This lid closes the battery bay in the back of a small foam survey drone. Places are x from the centre line, s aft of the nose and z above the chord plane, in mm.

- The opening is an arch through (x, s) = (0, 50), (±36, 57), (±57, 74), (±72, 98) and (±76.5, 124), closed by a straight edge at s = 143.
- It rests on a ledge at z = 27, which runs along the arch and is 6 mm wide. Between the rear magnets the straight edge has no ledge under it.
- Its top continues the body's skin, which on the centre line rises from about z = 40 in front to 51 at the back.
- Magnets of 5 x 2 mm lie flush in the ledge at (0, 57) and (±69, 135).
- The neighbour behind has a half-round finger notch, radius 8.5, at (0, 143).
- It opens without tools, by one finger.
- It stays on at 110 km/h, with up to 7 N of lift, and bears a thumb's 20 N.
- The maker's foam weighs 150 g/l and can't be thinner than 3 mm.
- 1,000 a year.

Foam matches the body around it and survives being dropped in a field, so the hatch is steam moulded. A solid block would waste mass at 150 g/l. I hollow it from below and leave a 3.2 mm skin and rim, just over the maker's minimum.

The outline is drawn in by 0.5 mm all round, so the hatch drops in freely.

Three 5 x 2 mm magnets sit in seats 5.1 mm wide and 2 mm deep, facing those in the ledge. Each seat stands in a foam post that keeps 3.2 mm round the magnet. The 7 N of lift, spread evenly, centres near s = 102, so the front pair must hold 7 x (135 - 102) / (135 - 57), or about 3 N, and each rear pair about 2 N; a pull test has to confirm this.

At the finger notch the rear edge is undercut by 3 mm over a width of 17 mm. A fingertip gets under a lip 6 mm thick, which is stout enough to be pulled at every battery change. Whether the skin bears a thumb's 20 N is to be tested, also at the middle of the rear edge, where no ledge helps it.

The model, in build123d:

```python
"""Battery hatch."""

import math
from functools import cache
from build123d import *

EDGE = 3.6  # trailing edges, thickened to fill the foam mould
CLEAR = 70  # reaches past the skin, up or down
SKIN = 3.2
POD = [(0, 0, 8, -8, 8), (3, 10, 15, -1, 8), (10, 30, 22, 6, 8), (22, 50, 29, 14, 8), (47, 70, 39, 24, 7), (78, 84, 46, 31, 5),
       (105, 91, 49, 34, 3), (130, 94, 51, 36, 1), (180, 91, 52, 36, 0), (230, 80, 49, 35, 0), (285, 63, 42, 32, 0),
       (338, 44, 32, 27, 0), (382, 31, 24, 24, 0), (404, 25, 23.5, 23.5, 0), (420, 23.5, 23.5, 23.5, 0)]
POD_WIDEST, TAIL = 130, 416
RIDGE, RIDGE_END = 0.1, 230  # the nose's faint crease
CENTRE = [(0, 0, 419, 30), (20, 6, 419, 30), (28, 9, 413, 30), (50, 22, 416, 31), (84, 78, 421, 32), (92, 94, 422, 32),
          (100, 104, 423, 32), (120, 123, 426, 31), (140, 137, 429, 30), (164, 154, 429, 30)]
LANES = [0.08, 0.2, 0.35, 0.5, 0.63, 0.74, 0.83, 0.9, 0.95, 0.98, 1, 1.02, 1.06, 1.12, 1.2, 1.32, 1.46, 1.6, 1.73, 1.86, 2]
HUMP = [(0, 0), (220, 0), (290, 2), (340, 6.5), (375, 11), (390, 12), (405, 9), (429, 0)]
HUMP_FROM, HUMP_FULL = 50, 112
CAMBER = 0.17
DECK_FRONT = 143
HATCH_SEAM = 0.5
BATTERY_HATCH = [(0, 50), (36, 57), (57, 74), (72, 98), (76.5, 124), (76.5, DECK_FRONT)]
BATTERY_LEDGE = 27
NOTCHES = [(0, DECK_FRONT, 8.5, 32), (0, 230, 8.5, 30), (33.5, 289, 7.5, 26), (-33.5, 289, 7.5, 26)]  # x, station, radius, floor
LIP, LIP_T = 3, 6  # depth of the undercut for a fingertip at the first notch, and thickness of the lip over it
HATCH_MAGNET = (5, 2)
BATTERY_MAGNETS = [(0, 57), (-69, 135), (69, 135)]
HINGE_STATION = 387
CUT, KEEP = Mode.SUBTRACT, Mode.INTERSECT


def sin(degrees):
    return math.sin(math.radians(degrees))


def cos(degrees):
    return math.cos(math.radians(degrees))


def facing_up(wire):
    face = Face(wire)
    return face if face.normal_at().Z > 0 else -face


def plan(points, z, radius=0):
    """A level outline through places (x, station)."""
    area = sum(b[0] * a[1] - a[0] * b[1] for a, b in zip(points, [*points[1:], points[0]]))
    face = Face(Wire.make_polygon([(x, -station, z) for x, station in (points if area > 0 else points[::-1])]))
    return face.fillet_2d(radius, face.vertices()) if radius else face


def both_sides(points):
    return [*points, *[(-x, station) for x, station in points[::-1] if x]]


def inset(points, gap):
    """An outline that runs aft on its right side, drawn in by a gap."""
    corners = [Vector(p) for p in points]
    normals = [Vector(a.Y - b.Y, b.X - a.X).normalized() for a, b in zip(corners, corners[1:] + corners[:1])]
    moved = [p + (m + n) * (gap / (1 + m.dot(n))) for p, m, n in zip(corners, normals[-1:] + normals[:-1], normals)]
    return [(p.X, p.Y) for p in moved]


def pad(x, station, z, width, length, radius=0):
    return plan([(x + i * width / 2, station + k * length / 2) for i, k in ((-1, -1), (1, -1), (1, 1), (-1, 1))], z, radius)


def disc(x, station, z, d):
    return Face(Wire.make_circle(d / 2, Plane(origin=(x, -station, z))))


def curve(rows, at):
    """The row at a place between the given rows, on curves that pass through them and never overshoot."""
    def rate(i, c):
        return (rows[i + 1][c] - rows[i][c]) / (rows[i + 1][0] - rows[i][0])

    def slope(i, c):
        a, b = rate(max(i - 1, 0), c), rate(min(i, len(rows) - 2), c)
        return 2 * a * b / (a + b) if a * b > 0 else 0

    k = max(0, min(len(rows) - 2, sum(r[0] <= at for r in rows) - 1))
    step = rows[k + 1][0] - rows[k][0]
    t = max(0, min(1, (at - rows[k][0]) / step))
    return [(1 + 2 * t) * (1 - t) ** 2 * rows[k][c] + t * t * (3 - 2 * t) * rows[k + 1][c]
            + step * t * (1 - t) * ((1 - t) * slope(k, c) - t * slope(k + 1, c)) for c in range(1, len(rows[0]))]


def ease(at, start, end):
    t = max(0, min(1, (at - start) / (end - start)))
    return t * t * (3 - 2 * t)


def aerofoil(part, thick, side):
    """Height of the upper (1) or depth of the lower (-1) skin at a part of the chord."""
    half = 1.5 * thick * math.sqrt(part) * (1 - part) * (1 - 0.45 * part) + EDGE / 2 * part
    return half + side * CAMBER * thick * 6.75 * part * (1 - part) ** 2


def pod_row(station):
    return curve([(math.sqrt(s), *row) for s, *row in POD], math.sqrt(max(station, 0)))


@cache
def leading_edge(x):
    """Station of the centre body's outline; round the nose it is the pod's own."""
    if x >= CENTRE[4][0]:
        return curve(CENTRE, x)[0]
    low, high = 0, POD_WIDEST
    for _ in range(40):
        middle = (low + high) / 2
        low, high = (middle, high) if pod_row(middle)[0] < x else (low, middle)
    return low


def body_height(x, station, side):
    """Height of the centre body's upper (1) or lower (-1) skin: pod and wing, blended where they meet."""
    front, (_, back, thick) = leading_edge(x), curve(CENTRE, x)
    half, top, belly, mid = pod_row(station)
    wing = aerofoil(max(0, min(1, (station - front) / (back - front))), thick, side)
    out = min(x / max(half, 1e-6), 1)
    pod = ((top if side > 0 else belly) - side * mid) * math.sqrt(1 - out ** (2.4 - 0.4 * ease(station, POD_WIDEST, TAIL)))
    if side > 0:
        wing += curve(HUMP, station + HUMP[-1][0] - back)[0] * ease(x, HUMP_FROM, HUMP_FULL)
        pod *= 1 - RIDGE * out * max(0, 1 - station / RIDGE_END)
    blend = 0.7 * wing + 1e-6
    return mid + side * (max(pod, wing) + max(blend - abs(pod - wing), 0) ** 2 / (4 * blend))


def round_the_chord(count):
    """Side and part of the chord, from the upper trailing edge round the nose to the lower one, closest at the nose."""
    return [(1 if k < 0 else -1, 1.25 * (k / count) ** 2 / (abs(k) / count + 0.25)) for k in range(-count, count + 1)]


def closed(points):
    return Wire([Edge.make_spline([Vector(p) for p in points], parameters=list(range(len(points)))), Edge.make_line(points[-1], points[0])])


def lane_x(lane, station):
    """Lanes run fore and aft. Those from 0 to 1 cover the pod and follow its taper; 1 to 2 cover the centre wing."""
    half = pod_row(max(station, POD_WIDEST))[0]
    return half * abs(lane) if abs(lane) <= 1 else half + (CENTRE[-1][0] - half) * (abs(lane) - 1)


def body_section(lane):
    front, back = leading_edge(lane_x(lane, 0)), curve(CENTRE, lane_x(lane, POD[-1][0]))[1]
    stations = [(side, front + part * (back - front)) for side, part in round_the_chord(30)]
    return closed([(math.copysign(lane_x(lane, s), lane), -s, body_height(lane_x(lane, s), s, side)) for side, s in stations])


def lining(height, side, sections, wall):
    """All that lies within the upper (1) or lower (-1) skin by more than a wall. Each section is a list of places (x, station)."""
    def section(places, at_end):
        points = []
        for x, station in places:
            slope = 0 if at_end else height(x - 0.05, station, side) - height(x + 0.05, station, side)
            normal = Vector(slope, height(x, station + 0.05, side) - height(x, station - 0.05, side), 0.1).normalized()
            points.append(Vector(x, -station, height(x, station, side)) - normal * side * wall)
        feet = [Vector(p.X, p.Y, -side * CLEAR) for p in (points[-1], points[0])]
        return Wire([Edge.make_spline(points, parameters=list(range(len(points)))), *Wire.make_polygon([points[-1], *feet, points[0]], close=False).edges()])

    return Solid.make_loft([section(places, places in (sections[0], sections[-1])) for places in sections])


def spaced(front, back, count):
    """Stations that lie closest at the front."""
    return [front + (back - front) * (k / count) * (k / count + 0.15) / 1.15 for k in range(count + 1)]


@cache
def body_skin():
    return Solid.make_loft([body_section(lane) for lane in [*(-v for v in LANES[::-1]), 0, *LANES]])


@cache
def body_lining(side, wall=SKIN):
    def places(lane):
        front = max(leading_edge(lane_x(lane, 0) + 5 * sin(turn)) + 5 * cos(turn) for turn in range(0, 90, 10))
        return [(math.copysign(lane_x(lane, s), lane), s) for s in spaced(front, HINGE_STATION, 26)]

    return lining(lambda x, *more: body_height(abs(x), *more), side, [places(lane) for lane in [*(-v for v in LANES[::-1]), 0, *LANES]], wall)


def battery_hatch_outline(z, gap=0):
    right = inset(both_sides(BATTERY_HATCH), gap)[:len(BATTERY_HATCH)]
    arch = [Vector(-x, -station, z) for x, station in right[:0:-1]] + [Vector(x, -station, z) for x, station in right]
    return facing_up(Wire([Edge.make_spline(arch), Edge.make_line(arch[-1], arch[0])]))


def magnet_seats(places, z, more=0):
    return [disc(x, station, z, HATCH_MAGNET[0] + 0.1 + 2 * more) for x, station in places]


def finger_lip(notch, z, more=0):
    """The recess under a hatch's edge, at a finger notch."""
    x, station, radius, _ = notch
    return pad(x, station, z, 2 * (radius + more), 2 * (HATCH_SEAM + LIP + more), 2 + more)


def lip_height(notch):
    return body_height(*notch[:2], 1) - LIP_T


@cache
def make_battery_hatch():
    with BuildPart() as hollow:
        add(body_lining(1))
        extrude(battery_hatch_outline(0, HATCH_SEAM + SKIN), CLEAR, mode=KEEP)
        extrude([*magnet_seats(BATTERY_MAGNETS, 0, SKIN), finger_lip(NOTCHES[0], 0, SKIN)], CLEAR, mode=CUT)
    with BuildPart() as hatch:
        add(body_skin())
        extrude(battery_hatch_outline(BATTERY_LEDGE, HATCH_SEAM), CLEAR, mode=KEEP)
        add(hollow.part, mode=CUT)
        extrude(magnet_seats(BATTERY_MAGNETS, BATTERY_LEDGE), HATCH_MAGNET[1], mode=CUT)
        extrude(finger_lip(NOTCHES[0], 0), lip_height(NOTCHES[0]), mode=CUT)
    return hatch.part


result = make_battery_hatch()
```
